Four pivots join two long rods to the links of a palletizing arm. Each needs a pin that is fast in the rod and turns in the link: 480 a year.

Datum is the link's face toward the rod, z into the link.
- Rod eye: z = −55 to −5, bore 32 H7, with a recess 45 across and 4 deep at the far side
- Lip seal for a 30 mm shaft: z = 3 to 10
- Two tapered bearings, bore 25, width 15: z = 13 to 28 and 38 to 53, a loose spacer between them
- A 5 mm end washer with a countersunk M8 screw clamps the inner rings; a cover lies beyond z = 61

The rod pulls or pushes with up to 5 kN. The pin rocks, never spins. It is fitted to the rod on the bench, from the recess side. Dust all around.

From the recess side the pin passes through the eye nose first, so every diameter steps down toward the nose: a 44 head in the recess, 32.05 pressed into the eye, 30 under the seal, 25 in the bearings.

The step from 32 to 30 matters. The ground seal track goes through the eye without touching it, so pressing cannot scratch it. The track is induction hardened, because dust collects at the lip.

If the rod takes no bending, the section at the first bearing sees 5,000 × 50 = 250 N m, or 163 MPa on 25 mm. 42CrMo4 carries that easily on a plain shank.

The corner at z = 13, where 30 steps down to 25, has a ground radius of 0.5. There 5,000 × 43 = 215 N m gives 140 MPa, which a sharp corner can treble to 420, and the load reverses: that would leave hardly any margin against fatigue. The radius clears the inner ring's own 0.6 and holds the peak to 2.3 × 140, about 320 MPa. Quenched and tempered 42CrMo4 of this size has a strength of at least 900 MPa and lasts about half of that, 450, under reversal: 1.4 times the peak.

The shoulder at z = 13 backs the first inner ring. The nose ends at 52.5, half a millimetre short of the second, so the washer clamps the rings and not the pin. An M8 thread takes its screw.

The pin is turned from quenched and tempered bar, and its seats and track are ground.

CAD program (FreeCAD, mm):

```python
"""Rod pin."""

import FreeCAD as App
import Part
from FreeCAD import Vector

PRESS = 0.05
PITCH = 1.25
TAP_DRILL = 6.8
ROD_BEARING_BORE, ROD_BEARING_WIDE = 25, 15
ROD_SEAL_BORE = 30
ROD_EYE_HALF = 25
PIVOT_GAP = 5
PIVOT_SHOULDER = 13
PIVOT_SPACER = 10
PIN_HEAD = (44, 4)
PIN_SEAT, PIN_STEP, PIN_CENTRE = 32, 2, 4  # the press seat steps down to the seal's track, which so passes the eye untouched
PIN_CORNER = 0.5  # ground radius at the bearings' shoulder, against fatigue; it clears the inner ring's own 0.6
PIVOT_END = PIVOT_SHOULDER + 2 * ROD_BEARING_WIDE + PIVOT_SPACER
PIN_BACK = -PIVOT_GAP - 2 * ROD_EYE_HALF
END_SCREW = 8


def turned(profile):
    """A solid of revolution about Z through corners (radius, z)."""
    points = [Vector(r, 0, z) for r, z in profile]
    face = Part.Face(Part.makePolygon(points + points[:1]))
    return face.revolve(Vector(0, 0, 0), Vector(0, 0, 1), 360)


low, high = PIN_BACK, PIVOT_END - 0.5
head, head_top = PIN_HEAD[0] / 2, PIN_BACK + PIN_HEAD[1]
seat = (PIN_SEAT + PRESS) / 2
track = ROD_SEAL_BORE / 2
journal = ROD_BEARING_BORE / 2

pin = turned([
    (0, low),
    (head - 0.8, low), (head, low + 0.8),
    (head, head_top - 0.3), (head - 0.3, head_top),
    (seat, head_top), (seat, -PIVOT_GAP),
    (track, PIN_STEP - PIVOT_GAP),
    (track, PIVOT_SHOULDER - 1), (track - 1, PIVOT_SHOULDER),
    (journal, PIVOT_SHOULDER),
    (journal, high - 0.8), (journal - 0.8, high),
    (0, high),
])
corner = [e for e in pin.Edges
          if isinstance(e.Curve, Part.Circle)
          and abs(e.Curve.Center.z - PIVOT_SHOULDER) < 1e-4
          and abs(e.Curve.Radius - journal) < 1e-4]
pin = pin.makeFillet(PIN_CORNER, corner)

# end screw
thread_floor = PIVOT_END - 18
drill_floor = thread_floor - 3 * PITCH
end_screw = turned([
    (0, drill_floor - 0.3 * TAP_DRILL),
    (TAP_DRILL / 2, drill_floor),
    (TAP_DRILL / 2, thread_floor),
    (END_SCREW / 2, thread_floor),
    (END_SCREW / 2, high),
    (0, high),
])

# centre
centre = turned([
    (0, low),
    (PIN_CENTRE / 2, low),
    (PIN_CENTRE / 2, low + PIN_CENTRE),
    (0, low + PIN_CENTRE + 0.3 * PIN_CENTRE),
])

result = pin.cut(end_screw).cut(centre)
Part.show(result)
```
